- Stops a wardrobe drawer before it falls out, yet lets the owner take the drawer out on purpose.
- Distances are from the base's front face. The stop hangs under a fixed beech bar, 40 wide and 33 high.
- It must meet the drawer's back at 135. The back is 15 thick; its top edge runs 3.5 below the bar and is rounded to 1.5.
- With the drawer shut, the stop is inside it, behind a drawer front whose inner face is at 20.
- It goes on after the drawer is in, and must come off with simple hand tools through the open drawer.
- Blow: an estimated 800 N forward, from a loaded drawer pulled out briskly.
- Yearly need: 1600.

It has to be removable, so it is a plain beech block on two 4 × 30 screws, with no glue. Beech is hard enough for the drawer's back to strike end-on, and the block can be sawn from offcuts.

It is 12 thick. That puts 8.5 of it in the way of the drawer's back, 7 of them below the rounded edge, and takes little room from the contents.

The length of 80 is for leverage. The blow lands about 8.5 below the bar and tries to prise the struck end down, with the far end as the pivot. The nearer screw is 52 from that pivot, so even alone it would feel only 800 × 8.5 / 52 = 130 N of pull.

The screws are 24 apart, countersunk from below, and 28 from the ends. The block is 24 wide, with its long edges rounded to 1.5.

CAD program (CadQuery, mm):

```python
"""Drawer stop.

The origin is the middle of its top face, against the bar and 95 behind the base's front face; Y points to the rear.
"""

import cadquery as cq

EASE = 1.5  # radius on long edges
SHORT_SCREW_D = 4
STOP_L, STOP_W, STOP_T, STOP_PITCH = 80, 24, 12, 24

result = (
    cq.Workplane("XY", origin=(0, 0, -STOP_T))
    .box(STOP_W, STOP_L, STOP_T, centered=(True, True, False))
    .edges("|Y")
    .fillet(EASE)
    .faces("<Z")
    .workplane(origin=(0, 0, -STOP_T))
    .rarray(1, STOP_PITCH, 1, 2)
    .cskHole(SHORT_SCREW_D + 0.5, 2 * SHORT_SCREW_D, 90)
)
```
